One end of a gantry bridge rides on a single rail and is pushed by a ball screw beside it. Design the slide between them; 48 a year.

Datum: rail centreline, middle of the slide, top of the rail blocks.
- Two rail blocks at ±95 mm along the rail, each with four M6 threads 35 × 35 mm apart.
- Ball nut block 88 mm outboard, its top level with the datum: four M8 threads at ±18 mm along, ±39.2 mm across.
- Bridge post foot 171 mm inboard: 144 × 316 mm, four M12 screws at ±47 mm across, ±130 mm along.
- Cover sheets at ±160 mm along, M6 screws 128 and 218 mm inboard, 10 mm above the datum.
- Oil must reach the middle of each block and the nut from a distributor on top, 56 mm inboard and 40 mm off the middle, two M5 screws 56 mm apart.
- Loads: 4 kN down at the post, 4 kN peak from the screw.

Apart from the covers, the neighbours all sit just above or below one level, so a flat plate does the job: S235, 395 × 320 × 20 mm, milled so that the two blocks are not strained against each other.

The post stands 171 mm inside the rail, and that sets the thickness. At the first row of block screws 4 kN × 0.154 m = 614 N m bends a section 294 mm wide net of holes, which gives 31 MPa. The 20 mm also suits the edges: M6 threads for the covers sit at mid-thickness with 7 mm of metal on either side.

Block and nut screws pass down through clearance holes; the post's M12 screws thread into the plate itself. Three 5.5 mm holes, over each block and the nut, let the oil lines through, so the slide is oiled without lifting it off.

The model, in OpenSCAD:

```openscad
// Saddle. x runs outboard from the middle of the bridge, so the rail's centreline lies at x = 1668; y runs along the rail, and z = 0 is the top of the rail blocks.

$fn = 96;
eps = 0.01;

function about(width, middle = 0) = [middle - width / 2, middle + width / 2];
function grid(us, vs) = [for (u = us, v = vs) [u, v]];

// ISO 273 clearance holes
clear_6 = 6.6;
clear_8 = 9;

rail_holes = grid(about(35), about(35));  // size 25, ISO 12090-1

drive_m = 8;
drive_block = 96;

axis_blocks = 190;
plate = 20;

side_rail = 1668;
side_screw = 1756;

saddle_x = [1420, 1815];
saddle_y = 160;
saddle_bolts = grid([1450, 1544], about(260));
cheek_screws = [1450, 1540];
cheek_d = 6;
cheek_depth = 14;

// a distributor on the slide feeds its blocks and nut through the plate
oil_port = 5.5;
oil_screw = 5;
oil_screws = grid(about(56), [0]);
oil_saddle = [1612, -40];

guides = [for (y = about(axis_blocks), h = rail_holes) [side_rail + h[1], y + h[0]]];
nut = grid(about(drive_block - 2.2 * drive_m, side_screw), about(36));

// Over the middle of each block, and of the nut.
saddle_ports = concat(grid([side_rail], about(axis_blocks)), [[side_screw, 0]]);

// Plain holes through the plate; at a thread's major diameter they are tapped.
module holes(d, at) {
    for (p = at)
        translate([p[0], p[1], -eps])
            cylinder(d = d, h = plate + 2 * eps);
}

// Tapped holes in both ends of the plate.
module cheek_holes() {
    for (side = [0, 1], x = cheek_screws)
        mirror([0, side, 0])
            translate([x, -saddle_y - eps, plate / 2])
                rotate([-90, 0, 0])
                    cylinder(d = cheek_d, h = cheek_depth + eps);
}

module saddle() {
    difference() {
        translate([saddle_x[0], -saddle_y, 0])
            cube([saddle_x[1] - saddle_x[0], 2 * saddle_y, plate]);
        holes(clear_6, guides);
        holes(clear_8, nut);
        holes(12, saddle_bolts);
        holes(oil_port, saddle_ports);
        holes(oil_screw, [for (s = oil_screws) oil_saddle + s]);
        cheek_holes();
    }
}

saddle();
```
